- Holds a shock absorber that ends the travel of a vertical mast. One sits at each end of the travel, and they face each other.
- Mast: square steel tube, 152.4 mm, 3 mm wall. The stop is welded to one flat face; datum is that face and its middle line.
- Absorber: M33 x 1.5 body with a 40 mm locking ring. Its axis is parallel to the mast, 35 mm off the face and 85 mm from the middle line.
- A carriage plate slides past at 115.7 mm from the middle line, on the same side as the absorber.
- Switch flags begin 37 mm from the middle line on the other side.
- Blow: 12.3 kN along the axis.
- 50 a year, preferably all alike.

The absorber needs a wall across the mast, and that wall needs a long foot on thin tube. Steel angle is both: 76.2 mm legs, 12.7 mm thick, sawn 127 mm long. One leg is welded along the face and the other stands out with the thread.

The blow acts 22.3 mm from the root of the standing leg, so it bends it with 12.3 kN x 22.3 mm = 274 Nm. If some 70 mm of the length takes part, that is about 150 MPa, acceptable for mild steel.

The upper and lower stops are turned over relative to each other, which would make them left and right hand. Two M33 holes, 41.5 mm either side of the middle, avoid that: one part serves both ends and one hole stays empty. Welded 43.5 mm off the mast's middle line, the stop reaches 107 mm and stays clear of the carriage plate.

The locking ring sits inside the angle, 35 - 20 - 12.7 = 2.3 mm from the foot, where rolled angle has a root radius of about 8 mm. On the bare angle the ring would ride up on it by some 2 mm. So each hole has a 42 mm seat on the inside, milled 0.5 mm into the leg to leave the rolled face flat. The seat ends 35 - 21 - 12.7 = 1.3 mm short of the foot. It thins the leg to 12.2 mm, which raises the 150 MPa to about 160 MPa at most, still acceptable.

CAD program (FreeCAD, mm):

```python
"""Mast stop. The mast's face is y = 0; x runs along the mast, and z across it from 43.5 mm off its middle line."""

import FreeCAD as App
import Part
from FreeCAD import Vector


def grid(us, vs):
    return [(u, v) for u in us for v in vs]


def pair(half, about=0):
    return (about - half, about + half)


T13 = 12.7
INCH = 25.4
DAMPER_D = 33
MAST_STOP = (3 * INCH, 5 * INCH)
Z_DAMPER_AT = (41.5, 35)
ROOT_R = 8  # of the rolled angle
RING_SEAT = (42, 0.5)  # width, and depth into the leg


def holes(shape, span, d, at):
    """A hole of a thread's own size is tapped."""
    return shape.cut([
        Part.makeCylinder(d / 2, span[1] - span[0], Vector(span[0], y, z), Vector(1, 0, 0))
        for y, z in at
    ])


def angle_bar(span, t, leg):
    """Along z, with its legs on +x and +y."""
    corners = [(0, 0), (leg, 0), (leg, t), (t, t), (t, leg), (0, leg), (0, 0)]
    outline = Part.makePolygon([Vector(x, y, span[0]) for x, y in corners])
    return Part.Face(outline).extrude(Vector(0, 0, span[1] - span[0]))


leg, length = MAST_STOP
# with two holes it serves either way up
stop = angle_bar(pair(length / 2), T13, leg)
root = [e for e in stop.Edges if (e.CenterOfMass - Vector(T13, T13, 0)).Length < 1]
stop = stop.makeFillet(ROOT_R, root)
# Milled through the root radius, so that the locking ring lies flat
stop = holes(stop, (T13 - RING_SEAT[1], T13 + ROOT_R), RING_SEAT[0], grid([Z_DAMPER_AT[1]], pair(Z_DAMPER_AT[0])))
stop = holes(stop, (0, T13), DAMPER_D, grid([Z_DAMPER_AT[1]], pair(Z_DAMPER_AT[0])))

result = stop.removeSplitter()
Part.show(result)
```
